- Carries the cam and spring of a snap mechanism inside a switch box's side wall.
- Datum: cam axis on the wall's inner face; x toward the box's top, y toward its cover, depth inward.
- Rivets: 4 mm, at x = ±40, y = 11.5.
- Lever shaft at y = -20: its 7 mm tip needs support. Its flange, link and peened head fill the first 4.5 mm of depth.
- Cam: 7.1 to 9.1 mm deep, on a stud with a 4.5 mm tenon at the datum axis.
- A 6 mm pin on the cam reaches out to the link, at radius 9, swinging 54° each side of +y.
- Tension spring: axis 16.7 mm deep, 2.3 mm wire. Its fixed hook bears 42 mm from the cam axis, 50° from -y toward -x. Pull up to 224 N.
- Greased, damp air. 60,000 a year.

The bracket must hold three centres true to one another while the link moves between it and the wall. One 2 mm S355 stamping does this, made in a progressive die and zinc plated.

Two dimples, 5 mm high, stand it off the wall at the rivets. The shaft's parts use 4.5 mm of that, so 0.5 mm stays free, and no separate spacers are needed. The plate then ends at 7.0 mm, 0.1 mm from the cam.

The shaft's tip gets a 7.2 mm hole and the stud a 4.6 mm one. A curved slot 7 mm wide gives the 6 mm pin its 108° of travel.

The spring's arm is bent square off the plate and stands edge-on to the pull. It is 14.5 mm deep, so 224 N acting 9.7 mm from the plate's inner face gives about 31 MPa in the arm itself. The bend carries more: there the same pull, 10.7 mm from the plate's middle, twists the 14.5 x 2 mm strip with 2.4 Nm, which gives about 134 MPa of shear. That is equivalent to 232 MPa of tension, against a yield of 355 MPa, so the bend holds. Laid flat, the same strip would bend far more. A 4 mm eye takes the hook, with 4.5 mm of metal on the loaded side.

The part in OpenSCAD (millimetres):

```openscad
// Bracket. About the cam's axis, which lies at height ROTOR_Z in the box.
// z = 0 is the plate's inner face, 7 mm deep from the wall; z rises toward the wall.

$fn = 96;
eps = 0.01;

T = 1.2;
HALF = 81;
PIVOT_Z = 22.5;
RIVET_HOLE = 4.2;
RIVET_PITCH = 80;
RIVET_Z = 54;
PLATE = 2;
TIP_D = 7;
STAND_OFF = 5;
DIMPLE_D = 9;
BRACKET_X = HALF - T - STAND_OFF - PLATE;
SPRING_X = 63.1;
ROTOR_Z = 42.5;
PIN_R = 9;
PIN_D = 6;
TENON_D = 4.5;
PAST_OFF = 62;  // the cam rests this far past its dead centre, whose line leans toward the box's top
PAST_ON = 46;
TILT = 50;
CAM_SWING = (PAST_OFF + PAST_ON) / 2;
ANCHOR_R = 42;
ARM_IN = 4.5;  // the spring's arm: width inside the hook
ARM_ROOT = 4;  // start of its bend
EYE_D = 4;  // its eye
ANCHOR_EDGE = 52;

function arc(c, r, from, to) =
    let (n = ceil(abs(to - from) / 360 * $fn))
    [for (i = [0:n]) let (a = from + (to - from) * i / n) c + r * [cos(a), sin(a)]];

// Arc that rounds the corner p between its neighbours a and b.
function fillet(a, p, b, r) =
    let (
        u = (a - p) / norm(a - p),
        v = (b - p) / norm(b - p),
        half = acos(u * v) / 2,
        c = p + (u + v) / norm(u + v) * r / sin(half),
        start = p + u * r / tan(half) - c,
        from = atan2(start.y, start.x),
        sweep = (180 - 2 * half) * sign(cross(p - a, b - p))
    )
    arc(c, r, from, from + sweep);

// Rounds all corners but the first and the last.
function fillet_polyline(points, r) = [
    points[0],
    for (i = [1:len(points) - 2]) each fillet(points[i - 1], points[i], points[i + 1], r),
    points[len(points) - 1]
];

function turned(p, a) = [p.x * cos(a) - p.y * sin(a), p.x * sin(a) + p.y * cos(a)];

// Section of a strip bent square down from the plate.
module bent(length, t, radius) {
    c = [ARM_ROOT, -radius];
    polygon(concat(
        [[ARM_ROOT + 2, t]],
        arc(c, radius + t, 90, 180),
        [[-t / 2, -length], [t / 2, -length]],
        arc(c, radius, 180, 90),
        [[ARM_ROOT + 2, 0]]
    ));
}

// A round boss on the plane z = 0, its flank carried on just below it.
module boss(d, h) {
    translate([0, 0, -eps])
        cylinder(h = h + eps, r1 = d / 2 + h + eps, r2 = d / 2);
}

// An arm bent square off a plate, with an eye on whose edge the spring's hook bears at this radius.
module spring_arm(radius, edge, seat, length) {
    difference() {
        translate([0, edge, 0])
            rotate([90, 0, 0])
                linear_extrude(edge - radius + ARM_IN)
                    bent(length, PLATE, ARM_ROOT - PLATE / 2);
        translate([0, radius + EYE_D / 2, -seat])
            rotate([0, 90, 0])
                cylinder(h = PLATE + 2 * eps, d = EYE_D, center = true);
    }
}

// the drive pin's way
module pin_slot() {
    from = 90 - CAM_SWING;
    to = 90 + CAM_SWING;
    width = PIN_D + 1;
    polygon(concat(
        arc([0, 0], PIN_R + width / 2, from, to),
        arc([0, 0], PIN_R - width / 2, to, from)
    ));
    for (a = [from, to])
        rotate(a) translate([PIN_R, 0]) circle(d = width);
}

w = RIVET_PITCH / 2 + 14;
ear = RIVET_Z - ROTOR_Z;
pivot = PIVOT_Z - ROTOR_Z;
slot = ANCHOR_R - ARM_IN - 1.5 * PLATE;
turn = 180 - TILT;
root = turned([ARM_ROOT, ANCHOR_EDGE], turn);
heel = turned([20, ANCHOR_EDGE], turn);
toe = turned([-6, slot], turn);
relief = turned([ARM_ROOT, slot], turn);

module plate() {
    linear_extrude(PLATE)
        difference() {
            polygon(fillet_polyline([
                relief, toe, [16, pivot - 9], [w, ear - 12], [w, ear + 14], [32, ear + 14], [26, ear + 8],
                [-26, ear + 8], [-32, ear + 14], [-w, ear + 14], [-w, ear - 12], heel, root
            ], 5));
            circle(TENON_D / 2 + 0.05);
            translate([0, pivot]) circle(TIP_D / 2 + 0.1);
            pin_slot();
        }
}

module bracket() {
    difference() {
        union() {
            plate();
            rotate(turn)
                spring_arm(ANCHOR_R, ANCHOR_EDGE, BRACKET_X - SPRING_X, BRACKET_X - SPRING_X + 5);
            for (x = [-RIVET_PITCH / 2, RIVET_PITCH / 2])
                translate([x, ear, PLATE]) boss(DIMPLE_D, STAND_OFF);
        }
        for (x = [-RIVET_PITCH / 2, RIVET_PITCH / 2])
            translate([x, ear, 0]) {
                boss(DIMPLE_D, STAND_OFF);
                translate([0, 0, -eps])
                    cylinder(h = PLATE + STAND_OFF + 2 * eps, d = RIVET_HOLE);
            }
    }
}

bracket();
```
